Design the side plate of a Mecanum wheel. Two identical plates, facing each other, hold twelve free-turning rollers.

- Datum: the plate's inner face, 36.5 mm from the wheel's mid-plane.
- The hub has a 28.4 mm pilot and six M5 screws on a 47.6 mm circle.
- Each roller's M5 axle leans 45 degrees to the wheel's axis. It meets this plate's support 86.5 mm out radially, 27.2 mm sideways (counter-clockwise, seen from outside) and 9.3 mm inward of the datum.
- The support must face the roller squarely there.
- The tread's radius is 101.5 mm. Stay at least 3 mm inside it, as tyres flatten.
- One roller may carry 780 N radially, shared by both plates, and 279 N along its axle.
- 40 a year.

Twelve slanted seats would mean long milling from solid. At 40 a year I cut a flat star by laser and fold twelve tabs down by 45 degrees, each square to its roller. 5052-H32 takes the fold at a 5 mm inside radius.

The axle hole lies 13.1 mm from the fold. If one tab took the whole 279 N, it would bend by 3.7 N m. Its section of 18 × 4.76 mm then sees 54 MPa. The radial load acts mostly in the tab's own plane, where it is stiff.

The tab's outer edge runs in from 94 to 91.5 mm toward its rounded tip, which keeps the corner 3.7 mm inside the tread. The 5.1 mm axle holes are drilled in a jig after folding, so that bending errors do not move the rollers.

The model, in CadQuery:

```python
"""Right hand star plate."""

import cadquery as cq
from math import cos, radians, sin

PLATE_S = 4.76
CLEAR = {3: 3.4, 4: 4.5, 5: 5.5, 6: 6.6, 8: 9, 10: 11}
WHEEL_R = 101.5
ROLLERS, ROLLER_ANGLE = 12, 45
ROLLER_D = 30
ROLLER_PITCH_R = WHEEL_R - ROLLER_D / 2
CORE_L = 74
ROLLER_FLANGE = 1
ROLLER_PLAY = 1
TAB_GAP = (CORE_L + ROLLER_PLAY) / 2 + ROLLER_FLANGE  # from a roller's middle to each tab
TAB_IN, TAB_OUT, TAB_TIP_R, TAB_HOLE = 76, 94, 7, 5.1
TAB_TIP_OUT = 91.5  # the tab's outer edge runs in to here, and stays off the floor when the tyre flattens
STAR_GAP = 36.5  # from the wheel's middle to each star plate
STAR_TOOTH = [(61, -13), (89, -2.5), (TAB_OUT, 8)]  # trailing edge of a tooth
STAR_T = PLATE_S
STAR_BEND_R = 5
HUB_PCD, HUB_SCREWS, HUB_PILOT = 47.6, 6, 28.5  # the usual six-hole hub face of 203 mm wheels


def turned(x, y, angle):
    """The point (x, y) turned about the origin by an angle in degrees."""
    a = radians(angle)
    return x * cos(a) - y * sin(a), x * sin(a) + y * cos(a)


def make_star_plate_right():
    """Its inner face lies on z = 0; the twelve tabs are folded down, square to the rollers."""
    lean = radians(ROLLER_ANGLE)
    c, s = cos(lean), sin(lean)
    fold = (TAB_GAP - STAR_GAP * s) / c
    reach = (STAR_GAP - TAB_GAP * s) / c  # from the fold to the axle bolt
    root = fold - 5
    tooth = [*STAR_TOOTH, (TAB_OUT, root), (TAB_IN - 4, root)]

    # the bend, its two arcs about one centre below the plate
    bend = fold - STAR_BEND_R * (1 - c) / s
    outer_r = STAR_BEND_R + STAR_T
    strip = (
        cq.Workplane("YZ", origin=(TAB_IN, 0, 0))
        .moveTo(root, 0)
        .lineTo(bend, 0)
        .threePointArc(
            (bend + STAR_BEND_R * sin(lean / 2), STAR_BEND_R * (cos(lean / 2) - 1)),
            (bend + STAR_BEND_R * s, STAR_BEND_R * (c - 1)),
        )
        .lineTo(fold + 4 * s, -4 * c)
        .lineTo(fold + 4 * s + STAR_T * c, -4 * c + STAR_T * s)
        .lineTo(bend + outer_r * s, outer_r * c - STAR_BEND_R)
        .threePointArc(
            (bend + outer_r * sin(lean / 2), outer_r * cos(lean / 2) - STAR_BEND_R),
            (bend, STAR_T),
        )
        .lineTo(root, STAR_T)
        .close()
        .extrude(TAB_OUT - TAB_IN)
    )

    tip = reach + TAB_TIP_R
    tab_face = (
        cq.Sketch()
        .polygon([
            (TAB_IN, 4),
            (TAB_OUT, 4),
            (TAB_TIP_OUT, tip),
            (ROLLER_PITCH_R - TAB_TIP_R + 1, tip),
            (TAB_IN, 4),
        ])
        .vertices(">Y")
        .fillet(5)
        .reset()
        .push([(ROLLER_PITCH_R, reach)])
        .circle(TAB_HOLE / 2, mode="s")
        .reset()
    )
    tab_plane = cq.Plane(origin=(0, fold, 0), xDir=(1, 0, 0), normal=(0, c, s))
    tab = strip.union(cq.Workplane(tab_plane).placeSketch(tab_face).extrude(STAR_T))

    part = (
        cq.Workplane("XY")
        .polyline([turned(*p, 360 * k / ROLLERS) for k in range(ROLLERS) for p in tooth])
        .close()
        .moveTo(0, 0)
        .circle(HUB_PILOT / 2 + 0.1)
        .polarArray(HUB_PCD / 2, 0, 360, HUB_SCREWS)
        .circle(CLEAR[5] / 2)
        .extrude(STAR_T)
    )
    for k in range(ROLLERS):
        part = part.union(tab.rotate((0, 0, 0), (0, 0, 1), 360 * k / ROLLERS))
    return part


result = make_star_plate_right()
```
